Three of these gears share the load in each of a walking exoskeleton's two hip drives. 6,000 are needed a year.

- Sun gear: 15 teeth, module 0.5, 20 degrees, profile shift +0.3. Ring gear: 105 teeth, internal. The centre distance is 15 mm.
- Each gear turns on a needle bearing, 8 mm outside and 8 mm long, pressed into it.
- Heights count from the inner thrust washer's face. The outer washer is at 8.3 mm, and the ring gear's teeth run from 1.65 to 6.65 mm.
- The carrier's surface stands at 0.45 mm, except in a 12 mm recess round the pin. The housing's ceiling is at 7.25 mm over the outer part of the gear.
- Peak tooth force is 142 N at each mesh, in both directions. Speed reaches 350 rpm on the pin.
- Grease lubricated. Low mass is wanted.

The mesh fixes 45 teeth, since 15 + 2 × 45 = 105, and a shift of -0.3 to balance the sun's.

The bearing needs 8 mm of length, but the carrier and the housing's ceiling leave less room for the toothed part. So the hub is 8 mm long and 11 mm across, small enough to dip into the carrier's recess, and the teeth are only 5 mm wide, starting 1.5 mm from the hub's end. The hub leaves 0.3 mm of float between the washers.

At 142 N the tooth root sees roughly 142 / (5 × 0.5 × 0.38) = 150 MPa, which is modest for case-hardened 16MnCr5. Hardening is there for flank wear.

Nine 3.4 mm holes take weight out of the web and leave nearly 1.4 mm of rim under the teeth. The blank is turned, drilled, hobbed and hardened. The bore is ground last, to 7.99 mm, because hardening moves it and the needle bearing takes its shape from it.

The part in FreeCAD (millimetres):

```python
"""Planet gear.

z = 0 is the hub's inner end, which stands 0.15 mm above the inner thrust washer's face at the middle of the float.
GEAR_Z and PLANET_Z count from the hip drive's inner face; only their difference matters here.
"""

import math
import FreeCAD as App
import Part
from FreeCAD import Vector

MODULE = 0.5
PLANET_TEETH = 45
SHIFT = 0.3
BACKLASH = 0.03
GEAR_Z = 10.2
GEAR_W = 5
PLANET_Z, PLANET_HUB_D, PLANET_HOLE_D, PLANET_HOLE_CIRCLE = 8.7, 11, 3.4, 7.4
BEARING_PRESS = 0.01
NEEDLE_OD = 8
NEEDLE_L = 8


def polar(radius, degrees):
    return Vector(radius * math.cos(math.radians(degrees)), radius * math.sin(math.radians(degrees)), 0)


def circle_of(radius, count, start=0):
    return [polar(radius, start + k * 360 / count) for k in range(count)]


def tooth_points(teeth, shift, root, tip, backlash, steps=2):
    """Radius and half angle of an involute tooth of 20 degrees, from root to tip."""
    pitch, angle = MODULE * teeth / 2, math.radians(20)
    base = pitch * math.cos(angle)
    half = (MODULE * (math.pi / 2 + 2 * shift * math.tan(angle)) - backlash) / (2 * pitch) + math.tan(angle) - angle
    start = max(root, base)
    radii = [start + (tip - start) * k / steps for k in range(steps + 1)]
    flank = [(r, math.degrees(half - math.tan(math.acos(base / r)) + math.acos(base / r))) for r in radii]
    return [(root, flank[0][1])] * (root < base) + flank


def gear_outline(teeth, shift, root, tip, backlash):
    flank, edges = tooth_points(teeth, shift, root, tip, backlash), []
    for k in range(teeth):
        at, step = k * 360 / teeth, 360 / teeth
        rising = [polar(r, at - half) for r, half in flank]
        falling = [polar(r, at + half) for r, half in reversed(flank)]
        if len(flank) > 3:
            edges.append(Part.LineSegment(*rising[:2]).toShape())
        edges.append(Part.Arc(*rising[-3:]).toShape())
        edges.append(Part.Arc(rising[-1], polar(tip, at), falling[0]).toShape())
        edges.append(Part.Arc(*falling[:3]).toShape())
        if len(flank) > 3:
            edges.append(Part.LineSegment(*falling[-2:]).toShape())
        edges.append(Part.Arc(falling[-1], polar(root, at + step / 2), polar(root, at + step - flank[0][1])).toShape())
    return Part.Face(Part.Wire(edges))


PLANET_TIP_D = MODULE * (PLANET_TEETH + 2 - 2 * SHIFT)
TOOTH_DEPTH = 2.25 * MODULE
PLANET_FACE, PLANET_HOLES = GEAR_Z - PLANET_Z, circle_of(PLANET_HOLE_CIRCLE, 9)
PLANET_BORE = NEEDLE_OD - BEARING_PRESS

outline = gear_outline(PLANET_TEETH, -SHIFT, PLANET_TIP_D / 2 - TOOTH_DEPTH, PLANET_TIP_D / 2, BACKLASH)
gear = outline.extrude(Vector(0, 0, GEAR_W)).translated(Vector(0, 0, PLANET_FACE))
hub = Part.makeCylinder(PLANET_HUB_D / 2, NEEDLE_L)
holes = [Part.makeCylinder(PLANET_HOLE_D / 2, NEEDLE_L, p) for p in PLANET_HOLES]
gear = gear.cut([hub] + holes)

hub = hub.cut(Part.makeCylinder(PLANET_BORE / 2, NEEDLE_L))
bore_edges = [e for e in hub.Edges if isinstance(e.Curve, Part.Circle) and abs(e.Curve.Radius - PLANET_BORE / 2) < 1e-6]
hub = hub.makeChamfer(0.3, bore_edges)

result = gear.fuse(hub).removeSplitter()
Part.show(result)
```
